- Ties two spray pipes to the square spine that runs between them on a greenhouse boom.
- Datum: the middle of the part's underside. Spine and pipes all touch this level from below.
- Spine: 25 mm square, on the middle line, with an M6 bolt coming up through it.
- Pipes: 25 mm, axes 80 mm to each side. Each hangs in an M6 U-bolt, with legs 15.5 mm either side of the pipe's axis.
- The U-bolts' legs end 30 mm above the datum, and their lock nuts are 7 mm high.
- Load: 10 N a pipe in use; 100 N on one pipe if somebody leans on it.
- Spray water daily. 100 a year.

All three members meet one flat level, so a straight bar across them is enough. It is 20 mm square tube with a 2 mm wall, sawn to 216 mm and drilled. At 20 mm high, it leaves the U-bolts 10 mm for their 7 mm nuts.

The four legs pass 6.6 mm holes at 64.5 and 95.5 mm each side of the middle. The length leaves 9 mm of metal beyond the outer holes. A hand's 100 N at 80 mm makes 8 N m, under 20 MPa at the drilled middle.

The spine's bolt must be tight, and would crush the tube. So the lower wall has a 10.5 mm hole that lets in a spacer, which bears against the upper wall. The U-bolts have none. They only hold light pipes, and their lock nuts are drawn up just snug.

The part in FreeCAD (millimetres):

```python
"""Cross clamp. Its origin is on the tube's axis, 10 above the datum on the underside; y runs along the tube, and z up."""

import FreeCAD as App
import Part
from FreeCAD import Vector

UP = Vector(0, 0, 1)
DOWN = Vector(0, 0, -1)
SIDES = (-1, 1)
CLEAR = {3: 3.4, 4: 4.5, 5: 5.5, 6: 6.6, 8: 9, 10: 11}  # ISO 273 clearance holes
SLEEVE_D = {4: 8, 6: 10, 8: 12}  # spacers that keep a bolt from crushing a tube; their holes are 0.5 wider
PIPE_Y = 80
CLAMP = 20
CLAMP_L = 216
U_LEG = 15.5
TUBE_WALL = 2


def holes(shape, spots, way, d, depth):
    """Holes from the spots, on a face that looks along way."""
    return shape.cut([Part.makeCylinder(d / 2, depth, Vector(*spot), way * -1) for spot in spots])


def box_tube(w, h, length, wall=TUBE_WALL, r=1):
    outer = Part.makeBox(w, length, h, Vector(-w / 2, -length / 2, -h / 2))
    outer = outer.makeFillet(r, [e for e in outer.Edges if abs(e.BoundBox.YLength - length) < 0.01])
    inner = Part.makeBox(w - 2 * wall, length, h - 2 * wall, Vector(wall - w / 2, -length / 2, wall - h / 2))
    return outer.cut(inner)


def bolt_holes(shape, spots, way, d, across):
    """Holes through a tube; the wall that looks along way lets a spacer in."""
    shape = holes(shape, spots, way, CLEAR[d], across)
    return holes(shape, spots, way, SLEEVE_D[d] + 0.5, TUBE_WALL)


CLAMP_HOLE_YS = [0, *(s * PIPE_Y + k * U_LEG for s in SIDES for k in SIDES)]

clamp = box_tube(CLAMP, CLAMP, CLAMP_L, r=1)
clamp = holes(clamp, [(0, y, CLAMP / 2) for y in CLAMP_HOLE_YS[1:]], UP, CLEAR[6], CLAMP)
clamp = bolt_holes(clamp, [(0, 0, -CLAMP / 2)], DOWN, 6, CLAMP)

result = clamp.removeSplitter()
Part.show(result)
```
